A 220 kg packaging machine rolls on four castors, each under a leg that comes off for crating. This leg serves two diagonally opposite corners: 600 a year.

Datum: the cabinet's lower outer corner. Right-handed axes in mm: x inward along the long wall, y inward along the end wall, z up.

- Fix to the outside of both walls. Their M8 points are at x 60 and 129 in the long wall, y 51 and 120 in the end wall, all at z 13.
- Hold a castor plate, 100 x 92 and 5 thick, with its edges at x 0 and y 0 and its underside at z -266. The castor's stem is at x 49, y 37, and its wheel runs 26 off the stem in any direction.
- If the machine rocks on two castors, one leg carries 110 kg.
- Below the cabinet stay within x 149 and y 139, where a floor panel comes down.

The leg wraps the cabinet's corner, so it is an angle of 2 mm DC01, laser cut, folded, and powder coated once the castor plate is welded in. It is 294 mm high and its top 28 mm lie flat on the walls.

Strength isn't the issue: 110 x 9.81 = 1080 N on the 550 mm² of section just below the cabinet is about 2 N/mm². But the wheel runs 26 mm off its stem, which bends the foot with 1080 x 0.026 = 28 N m, and a plain angle flexes and twists easily. I therefore fold a return along each free edge. It is 18 mm deep at the top and 72 mm at the foot, where the section becomes nearly a box over the castor plate. The returns start 6 mm up, just above that plate.

At the top the faces are 148 and 138 mm wide, which spaces each pair of bolts 69 mm apart and keeps 3 mm from the floor panel. They taper to 104 and 96 mm at the foot, to suit the plate.

The model, in build123d:

```python
"""Left leg. Origin: the foot of the outer corner. Both faces taper, and each has a return that widens toward the foot."""

import math
from build123d import *

X, Y, Z = Vector(1, 0, 0), Vector(0, 1, 0), Vector(0, 0, 1)
CUT = Mode.SUBTRACT
STOUT = 2
CLEAR = {3: 3.4, 4: 4.5, 5: 5.5, 6: 6.6, 8: 9, 12: 13}
LEG_Z, LEG_H, LEG_LAP = 95, 294, 28
LEG_TOP, LEG_FOOT = (148, 138), (104, 96)  # along x, along y
LEG_RETURN = (68, 14)  # at the foot, at the top
LEG_BOLTS_X, LEG_BOLTS_Y, LEG_BOLT_Z = (62, 131), (53, 122), 374
FOOT_PLATE = 5


def rounds(axis, places, d, span, mode=Mode.ADD):
    """Cylinders along X, Y or Z over span; places are their other two coordinates, in the order x, y, z."""
    k = (X, Y, Z).index(axis)
    with Locations([Plane((*p[:k], sum(span) / 2, *p[k:]), z_dir=axis).location for p in places]):
        Cylinder(d / 2, abs(span[1] - span[0]), mode=mode)


def holes(axis, places, d, span):
    rounds(axis, places, d, span, CUT)


def outline(corners, radius=0):
    """A flat face through corners, which radius rounds."""
    face = Face(Wire.make_polygon([Vector(*c) for c in corners]))
    return face.fillet_2d(radius, face.vertices()) if radius else face


def folded(corners, t, bend=None):
    """The section of folded sheet. One face runs through corners and the metal lies on its left. The inside radius is a corner's third number, or bend, or t."""
    points = [Vector(*c[:2]) for c in corners]
    ways = [(b - a).normalized() for a, b in zip(points, points[1:])]
    edges = [Edge.make_line(points[k], points[k] + Z.cross(ways[k]) * t) for k in (0, -1)]
    for depth in (0, t):
        last = points[0] + Z.cross(ways[0]) * depth
        for corner, point, a, b in zip(corners[1:], points[1:], ways, ways[1:]):
            turn = math.atan2(a.cross(b).Z, a.dot(b))
            radius = math.copysign((*corner, bend or t)[2] + t * (turn > 0), turn)
            centre = point - a * radius * math.tan(turn / 2) + Z.cross(a) * radius
            start, middle, end = (centre + Z.cross(way) * (depth - radius) for way in (a, (a + b).normalized(), b))
            if (start - last).length > 1e-6:
                edges.append(Edge.make_line(last, start))
            edges.append(Edge.make_three_point_arc(start, middle, end))
            last = end
        edges.append(Edge.make_line(last, points[-1] + Z.cross(ways[-1]) * depth))
    return Face(Wire.combine(edges)[0])


def flange(a, b, out, up, t, high, high_b=None, corner=0):
    """Folds a flange square toward up, with inside radius t, on the edge a-b of a flat's inner face. out leaves the flat; high is over the outside."""
    a, b = Vector(a), Vector(b)
    middle = (out - up).normalized()
    arcs = [Edge.make_three_point_arc(*(a + up * t + way * r for way in (-up, middle, out))) for r in (t, 2 * t)]
    ends = [Edge.make_line(arcs[0] @ k, arcs[1] @ k) for k in (0, 1)]
    extrude(Face(Wire.combine(arcs + ends)[0]), (b - a).length, dir=(b - a).normalized())
    root = (out + up) * t
    leaf = outline([a + root, b + root, b + root + up * ((high_b or high) - 2 * t), a + root + up * (high - 2 * t)])
    if corner:
        leaf = leaf.fillet_2d(corner, leaf.vertices().sort_by(Axis((0, 0, 0), up))[2:])
    extrude(leaf, t, dir=out)


t, knee, toe = STOUT, LEG_H - LEG_LAP, FOOT_PLATE + 1
with BuildPart() as leg:
    extrude(folded([(0, LEG_TOP[1]), (0, 0), (LEG_TOP[0], 0)], t), LEG_H, dir=Z)
    for along, inward, top, foot in zip((X, Y), (Y, X), LEG_TOP, LEG_FOOT):
        low, high = along * (foot - 2 * t), along * (top - 2 * t) + Z * knee
        extrude(outline([low, along * top, along * top + Z * knee, high]), t, dir=inward, mode=CUT)
        slant = (high - low).normalized()
        out = along * slant.Z - Z * slant.dot(along)
        flange(low + slant * toe + inward * t, high - slant * 2 * t + inward * t, out, inward, t, *(w + 2 * t for w in LEG_RETURN))
    holes(Y, [(x, LEG_BOLT_Z - LEG_Z) for x in LEG_BOLTS_X], CLEAR[8], (0, t))
    holes(X, [(y, LEG_BOLT_Z - LEG_Z) for y in LEG_BOLTS_Y], CLEAR[8], (0, t))

result = leg.part
```
